- Dust bin of a robot vacuum. The owner lifts it out, sees how full it is, empties and rinses it. At least 400 ml with the filter in place.
- Datum: robot's middle (x), front of the bin (y), floor (z).
- Well: x ±93.8, y -0.8 to 70.8, floor at 20. A shelf at 55 fills it up to y = 25.9. Walls draft 0.6°. At the latches the well has notches, 16.6 mm wide at the top: behind to y = 73.6 and down to 65.4, in front to y = -7.2 and down to 60, as the latch there has a thumb tab.
- Inlet: 68 × 12 mm in the shelf, centre (0, 9), with a 2 mm foam gasket on it.
- Outlet: in the rear wall, x -82 to -16, z 27 to 54. Round it a 2 mm foam frame, sunk 0.7 mm in the well's wall, seals against the bin. Ribs in the well at x = ±60 press the bin rearward on to it.
- Filter: 74 × 38 × 10 mm, inside before the outlet, on a 1.2 mm gasket.
- Lid: underside at 77.5, with a 1.6 mm foam cord. Latches 10 mm wide catch at 69.4, at (0, 0) and (±50, 70).
- Suction: 5,000 Pa.
- 60,000 a year.

The owner should see the dust, and the bin gets dropped, so it is clear PC, injection moulded with 1.5 mm walls. Under 5,000 Pa the large rear wall, 55 mm high, fixed at its foot and propped by the lid at its head, sees about 0.75 × 0.005 × (55 / 1.5)² = 5 MPa, far below the 60 MPa or so at which PC yields.

It follows the stepped well with 0.8 mm of gap. The shelf's underside is at 56.4 mm, which squeezes the inlet gasket by 0.6 mm. The rim ends at 76.4 mm and presses the lid's cord by a third. After filter and lid about 440 ml remain.

A rib 2.5 mm high behind the inlet keeps dust from sliding back out when the suction stops. The filter slides down between two rails and stands before the outlet, a plain window of 66 × 27 mm that one slide in the mould forms.

Three ledges, 1.4 mm deep and 12 mm wide, take the lid's latches. All else draws straight up.

The part in build123d (millimetres):

```python
"""Bin."""

import math
from build123d import *
from build123d.topology import topo_explore_connected_faces

WALL = 2
DRAFT = 0.6
CORNER_R = 1  # inside corners between walls
SEAL_CORNER_R = 1.5  # outside corners; one wall more than inside would take the inlet gasket's land
FLOOR_Z = 16  # underside of the chassis
FLOOR_TOP = FLOOR_Z + WALL
DECK_Z = 75.5
DECK_TOP = DECK_Z + WALL
HEIGHT = 97.5
THROAT_X = 34
THROAT_Y = (3, 15)
BIN_X = 93
BIN_FRONT = 0
BIN_STEP = 26.7
BIN_REAR = 70
BIN_WALL = 1.5
BIN_SHELF_Z = 56.4
BIN_RIM = 76.4
BIN_LATCHES = [(0, BIN_FRONT, -90), (-50, BIN_REAR, 90), (50, BIN_REAR, 90)]  # place on the bin's wall and way out; the first has the thumb tab
BIN_LATCH_W = 10
BIN_LATCH_Z = 69.4
BIN_LEDGE = 1.4
OUTLET_X, OUTLET_Z, FILTER_T = (-82, -16), (27, 54), 10


def around(angle, r, centre=(0, 0)):
    """The point r from centre, angle counted from +x."""
    return centre[0] + r * math.cos(math.radians(angle)), centre[1] + r * math.sin(math.radians(angle))


def rect(x0, x1, y0, y1, r=0):
    with BuildSketch() as outline:
        with Locations(((x0 + x1) / 2, (y0 + y1) / 2)):
            RectangleRounded(abs(x1 - x0), abs(y1 - y0), r) if r else Rectangle(abs(x1 - x0), abs(y1 - y0))
    return outline.sketch


def rects(points, w, h, r=0, turn=0):
    with BuildSketch() as outline:
        with Locations(*[Location((*p[:2], 0), p[2] if len(p) > 2 else turn) for p in points]):
            RectangleRounded(w, h, r) if r else Rectangle(w, h)
    return outline.sketch


def edges_at(edges, z):
    return edges.filter_by_position(Axis.Z, z - 0.01, z + 0.01)


def inside_corners(edges, z):
    """Those of the edges in which a wall meets a floor or roof at z."""
    square = lambda edge, faces: abs(faces[0].normal_at(edge @ 0.5).dot(faces[-1].normal_at(edge @ 0.5))) < 0.1
    return [edge for edge in edges_at(edges, z) if square(edge, [Face(f) for f in topo_explore_connected_faces(edge)]) and edge.is_interior]


def prism(outline, z0, z1, draft=None, r=0):
    """The outline drawn from z0 to z1 and narrowing on the way; steps up to 3 high stay square. r rounds the edges at z1."""
    draft, solids = (DRAFT if abs(z1 - z0) > 3.001 else 0) if draft is None else draft, []
    for face in outline.faces():
        solid = Solid.extrude(face.moved(Location((0, 0, z0))), (0, 0, z1 - z0))
        sides = [f for f in solid.faces() if abs(f.normal_at().Z) < 0.01]
        solids.append(solid.draft(sides, Plane((0, 0, z0), z_dir=(0, 0, z1 - z0)), draft) if draft else solid)
    return [solid.fillet(r, edges_at(solid.edges(), z1)) if r else solid for solid in solids]


def stepped(low, tall, z0, step, z1, r, r_step):
    """Two outlines drawn from z0, to the step and to z1; r rounds their ends, r_step the corner between them."""
    solid = prism(low, z0, step, r=r)[0].fuse(prism(tall, z0, z1, r=r)[0]).solid()
    return solid.fillet(r_step, inside_corners(solid.edges(), step))


def pad(outline, z0, z1, draft=None, on=Plane.XY, mode=Mode.ADD, r=0):
    add([solid.moved(on.location) for solid in prism(outline, z0, z1, draft, r)], mode=mode)


def pocket(outline, z0, z1, draft=None, on=Plane.XY, r=0):
    """Its mouth is at z0, its floor at z1."""
    pad(outline, z0, z1, draft, on, Mode.SUBTRACT, r)


def at_latches(reach, width, inside=-1, latches=BIN_LATCHES):
    """A rectangle at each latch of the bin, from inside to reach, counted outward from its wall."""
    return rects([(*around(way, (inside + reach) / 2, (x, y)), way) for x, y, way in latches], reach - inside, width)


def throat_outline(grow=0):
    return rect(-THROAT_X - grow, THROAT_X + grow, THROAT_Y[0] - grow, THROAT_Y[1] + grow, 1.5 + grow)


def bin_outline(grow=0, front=BIN_FRONT):
    return rect(-BIN_X - grow, BIN_X + grow, front - grow, BIN_REAR + grow, 6 + grow)


def bin_body(grow, floor, shelf, top):
    """The outside of a stepped tub, grown from the bin's."""
    tub = stepped(bin_outline(grow), bin_outline(grow, BIN_STEP), DECK_TOP, shelf, floor, SEAL_CORNER_R, CORNER_R)
    return tub.cut(prism(rect(-200, 200, -200, 200), top, HEIGHT, 0)[0])


def bin_room(grow, floor, shelf):
    """The inside of a stepped tub."""
    return stepped(bin_outline(grow), bin_outline(grow, BIN_STEP), DECK_TOP, shelf, floor, CORNER_R, SEAL_CORNER_R)


def outlet(grow=0):
    """The filter's window in x and z."""
    return rect(OUTLET_X[0] - grow, OUTLET_X[1] + grow, OUTLET_Z[0] - grow, OUTLET_Z[1] + grow, 1.5 + grow / 2)


def rear_wall_y(grow, z):
    return BIN_REAR + grow - (DECK_TOP - z) * math.tan(math.radians(DRAFT))


BIN_FLOOR = FLOOR_TOP + WALL
FILTER_W = OUTLET_X[1] - OUTLET_X[0] + 8
FILTER_Y = rear_wall_y(-BIN_WALL, BIN_FLOOR + BIN_WALL) - 0.7

back = rear_wall_y(-BIN_WALL, BIN_FLOOR + BIN_WALL)
with BuildPart() as tub:
    add(bin_body(0, BIN_FLOOR, BIN_SHELF_Z, BIN_RIM))
    pad(at_latches(BIN_LEDGE, BIN_LATCH_W + 2), BIN_RIM, BIN_LATCH_Z)  # ledges for the lid's latches
    add(bin_room(-BIN_WALL, BIN_FLOOR + BIN_WALL, BIN_SHELF_Z + BIN_WALL), mode=Mode.SUBTRACT)
    pad(rect(-THROAT_X - 1.4, THROAT_X + 1.4, THROAT_Y[1] + 1, THROAT_Y[1] + 2.4), BIN_SHELF_Z + BIN_WALL, BIN_SHELF_Z + BIN_WALL + 2.5)  # keeps dust from sliding back
    pocket(throat_outline(), BIN_SHELF_Z, BIN_SHELF_Z + BIN_WALL)
    middle, half, front = sum(OUTLET_X) / 2, FILTER_W / 2 + 0.2, FILTER_Y - FILTER_T + 0.2
    rails = rect(middle - half - 1.7, middle + half + 1.7, front - 1.7, back + 0.8) - rect(middle - half, middle + half, front, back + 0.05, BIN_WALL / 2) - rect(*OUTLET_X, front - 3, back + 2)
    pad(rails, BIN_FLOOR + BIN_WALL, BIN_FLOOR + 24)  # the filter slides down between these
    pocket(outlet(), -back + 1, -BIN_REAR - 1, 0, Plane.XZ)

result = tub.part
```
